A pressure gauge stands upright beside a sphere's clamp rings, and this part holds it there. Datum: the axis of one ring bolt at the rings' mid-plane; x outward, z up, mm.

That bolt is replaced by an M6 rod, 190 long, centred on the datum. Sleeves, 12 in diameter, stand on it above and below the rings, and end at z = ±80.5, where the part is to be nipped under a nut at each end. The rings' rim reaches x = 8.

The gauge's body is 62 in diameter and straight from z = −99 to 114. It weighs 1.9 kg, and is held with nylon bands 16 wide. Someone may shove it inward with 200 N, level with the rings. Sea water for a year; everything near is titanium. Twenty a year.

Two fixings 161 apart and a long body between them suggest a plain C of strip. It is titanium, like its neighbours, and grade 2, because that folds cold. The strip is 3 thick and 40 wide, cut by laser and folded at both ends with an inside radius of 7.5, which is 2.5 times its thickness. At 3 thick, ASTM B265 warrants grade 2 to bend cold no tighter than that. A radius of 6, twice the thickness, would be too tight by 1.5, and the folds might crack. The tabs stay flat to x = 7.5, and the sleeves reach only 6.

The web stands at x = 15 to 18 and clears the rings' rim by 7. The gauge lies against its outer face, and the bands go round both. The tabs reach 10 behind the rod's axis and have holes of 6.6.

Taken as a beam that is free at its ends, the web bends with 200 × 161 / 4 = 8 N m. That gives 134 MPa against a yield of 275. The folded corners and the stiff gauge reduce it.

CAD program (OpenSCAD, mm):

```openscad
// Gauge bracket. Drawn about its rod, x outward.

$fn = 96;

RING_T = 20;
RING_NIP = 0.5;
RING_TOP = RING_T + RING_NIP;
// bracket behind the gauge, bent no tighter than 2.5 times its thickness
RAIL_W = 40;
RAIL_T = 3;
RAIL_BEND_R = 7.5;
RAIL_GAP = 15;
RAIL_TAB = 10;
SLEEVE_L = 60;
CLEARANCE = 6.6;  // M6
RAIL_H = RING_TOP + SLEEVE_L;
eps = 0.01;

// A rounded rectangle whose right side is at x, reaching h above and below the axis.
module outline(x, h, r) {
    w = 4 * RAIL_GAP;
    translate([x - w + r, -h + r])
        offset(r = r)
            square([w - 2 * r, 2 * (h - r)]);
}

module profile() {
    intersection() {
        difference() {
            outline(RAIL_GAP + RAIL_T, RAIL_H + RAIL_T, RAIL_BEND_R + RAIL_T);
            outline(RAIL_GAP, RAIL_H, RAIL_BEND_R);
        }
        translate([-RAIL_TAB, -RAIL_H - RAIL_T - 1])
            square([RAIL_TAB + RAIL_GAP + RAIL_T + 1, 2 * (RAIL_H + RAIL_T + 1)]);
    }
}

module bracket() {
    difference() {
        rotate([90, 0, 0])
            linear_extrude(height = RAIL_W, center = true)
                profile();
        cylinder(d = CLEARANCE, h = 2 * (RAIL_H + RAIL_T + eps), center = true);
    }
}

bracket();
```
